Each of the two lamps in an ultraviolet exposure unit has twelve LED strips, 25 mm wide and 440 mm long, set 45 mm apart across two rails, and needs a screen that closes the gaps between them from behind; that makes 400 a year. From the lamp's centre, the rails lie 175 mm to front and rear, with M3 threads in their back faces 225 mm to either side; brackets in the same plane as the screen begin 261.5 mm out at both sides, and a housing's roof lies 13.2 mm behind the rails. On one lamp the two supply wires leave at the front, about 218 mm to the right, and have to be tied there so that no pull reaches their solder joints; the screen stands in ultraviolet light, and one of the two lamps is in a lid that is lifted by hand.

Twelve strips at this spacing span 11 x 45 + 25 = 520 mm, and the brackets leave 523. The screen is therefore 522 mm wide, and as long as the strips, 440 mm.

I use 1 mm 5052 aluminium, laser cut, bent and anodised black. Ultraviolet does not age it as it would a plastic sheet, and it weighs about 0.63 kg; steel would add 1.2 kg to the lid.

Sheet this thin would flap between four screws. The rails stiffen it from side to side, and an 8 mm lip along each 440 mm edge does so from front to rear. The lips point away from the LEDs and stay 5.2 mm clear of the roof.

Four 3.4 mm holes match the rails' threads. At the front a tab 30 mm wide stands out by 13 mm, with a 5 x 2 mm slot that leaves a 6 mm bar at its edge. A cable tie round that bar holds the supply wires. Both lamps get the tab, so there is one part to cut.

The model, in FreeCAD:

```python
"""Lamp back."""

import FreeCAD as App
import Part
from FreeCAD import Vector

T = 1.2  # only sets how far the hole cutters reach
M3 = 3.4
STRIP_L = 440
RAIL_Y = 175
BACK_W, BACK_T, BACK_LIP, BACK_HOLE = 522, 1, 8, 225
TIE_TAB, TIE_TAB_X, TIE_SLOT, TIE_BAR = (30, 13), 218, (5, 2), 6  # on the lamp's back, for the tie of the lower lamp's lead


def corners(dx, dy):
    return [Vector(a * dx / 2, b * dy / 2, 0) for a in SIDES for b in SIDES]


SIDES = (-1, 1)


def pierce(shape, places, d):
    return shape.cut([Part.makeCylinder(d / 2, 4 * T, p - Vector(0, 0, 2 * T)) for p in places])


def block(w, h, r):
    """A block up from the lips' ends, its top edges at the left and right rounded."""
    box = Part.makeBox(w, STRIP_L, h, Vector(-w / 2, -STRIP_L / 2, -BACK_LIP))
    edges = [e for e in box.Edges
             if abs(e.CenterOfMass.y) < 0.01 and e.CenterOfMass.z > h - BACK_LIP - 0.01]
    return box.makeFillet(r, edges)


def slot(length, width, height, centre):
    """A slot along x, up from its centre."""
    r = width / 2
    x = length / 2 - r
    a, b = centre + Vector(-x, -r, 0), centre + Vector(x, -r, 0)
    c, d = centre + Vector(x, r, 0), centre + Vector(-x, r, 0)
    wire = Part.Wire([
        Part.LineSegment(a, b).toShape(),
        Part.Arc(b, centre + Vector(x + r, 0, 0), c).toShape(),
        Part.LineSegment(c, d).toShape(),
        Part.Arc(d, centre + Vector(-x - r, 0, 0), a).toShape(),
    ])
    return Part.Face(wire).extrude(Vector(0, 0, height))


back = block(BACK_W, BACK_LIP, 2 * BACK_T).cut(
    block(BACK_W - 2 * BACK_T, BACK_LIP - BACK_T, BACK_T))

tab = Part.makeBox(TIE_TAB[0], 2 * TIE_TAB[1], BACK_T,
                   Vector(TIE_TAB_X - TIE_TAB[0] / 2, -STRIP_L / 2 - TIE_TAB[1], -BACK_T))
tab = tab.makeFillet(3, [e for e in tab.Edges if e.BoundBox.ZLength > BACK_T / 2])
slot_y = -STRIP_L / 2 + TIE_BAR + TIE_SLOT[1] / 2 - TIE_TAB[1]
tab = tab.cut(slot(*TIE_SLOT, 3 * BACK_T, Vector(TIE_TAB_X, slot_y, -2 * BACK_T)))

back = back.fuse(tab).removeSplitter()
back = pierce(back, corners(2 * BACK_HOLE, 2 * RAIL_Y), M3)

result = back
Part.show(result)
```
